The steel belt that seals our cylinder's slot is anchored in a recess in each head cover, and this piece holds its end there. The recess is 12 mm long and 11 wide at the top, with corners of radius 1 and walls drafted at 2 degrees. Heights count from its floor. The belt is 9 wide and 0.3 thick, with its top face at 0.45. It has a 3 mm hole in the middle of the recess, above a 3 mm hole in the floor that is 2 deep.

A dust band closes the recess at 6.8 and is pressed down from above. It must not be lifted. The carriage drags on the belt in both directions, and the belt must neither creep nor be pulled taut as the tube warms up. There is no air pressure here. Make it quick to drop in by hand; we fit 40,000 a year.

The piece only has to locate the belt and keep it down, so one acetal moulding without a screw will do. The dust band above shuts it in.

A plate 11.7 x 10.7 mm and 2 mm thick fills the top of the recess with 0.15 mm of play all round. Its top stays 0.15 mm below the band, so it can't lift it. Two feet, 1.2 x 4 mm at the root and 7.5 mm from centre to centre, stand on the belt on either side of its hole.

Between them a peg, which tapers from 2.7 to 2.5 mm in diameter, goes through the belt into the floor and takes the drag. It has 0.45 mm of play in the belt's hole, which leaves the belt free when tube and belt expand differently. The peg's tip is chamfered to find the hole, and ends 0.4 mm above its bottom. Plate and feet have 2 degrees of draft, and the mould parts at the top face.

The part in build123d (millimetres):

```python
"""Belt clamp. Its top is at z = 0, under the dust band. Two feet stand on the seal belt; the peg goes through it into the head cover."""

from math import sqrt
from build123d import *

BORE = 25
AXIS_Z = 19
EDGE = 0.4
BELT_SEAT_W = 9.1
BAND_Z = 37.3
BELT_T = 0.3
ANCHOR_HOLE = 3
BELT_Z = AXIS_Z + sqrt(BORE**2 - BELT_SEAT_W**2) / 2
CAST_DRAFT = 2
SPIGOT_FLAT_Z = BELT_Z - 0.15
BELT_RECESS = 12
BELT_RECESS_W = 11
RECESS_CORNER = 1
ANCHOR_DEPTH = 2
GRIP_T, GRIP_PLAY, GRIP_FOOT, GRIP_FEET, ANCHOR_D = 2, 0.15, (1.2, 4), 7.5, ANCHOR_HOLE - 0.3
GRIP_Z = BAND_Z - GRIP_PLAY


def lengthwise(x0=0, z0=0):
    """The upright middle plane, drawn on in lengths and heights, for a piece whose origin is at x0, z0."""
    return Plane((-x0, 0, -z0), x_dir=(1, 0, 0), z_dir=(0, -1, 0))


down, soffit_z, tip_z = -Plane.XY, GRIP_Z - GRIP_T, SPIGOT_FLAT_Z - ANCHOR_DEPTH + EDGE
with BuildPart() as clamp:
    with BuildSketch(down):
        RectangleRounded(BELT_RECESS - 2 * GRIP_PLAY, BELT_RECESS_W - 2 * GRIP_PLAY, RECESS_CORNER)
    extrude(amount=GRIP_T, taper=CAST_DRAFT)
    with BuildSketch(down.offset(GRIP_T)):
        with GridLocations(GRIP_FEET, 0, 2, 1):
            Rectangle(*GRIP_FOOT)
    extrude(amount=soffit_z - BELT_Z - BELT_T, taper=CAST_DRAFT)
    with BuildSketch(lengthwise(z0=GRIP_Z)):
        Polygon((0, soffit_z), (0, tip_z), (ANCHOR_D / 2 - EDGE, tip_z), (ANCHOR_D / 2 - 0.1, tip_z + EDGE), (ANCHOR_D / 2, soffit_z), align=None)
    revolve(axis=Axis.Z)

result = clamp.part
```
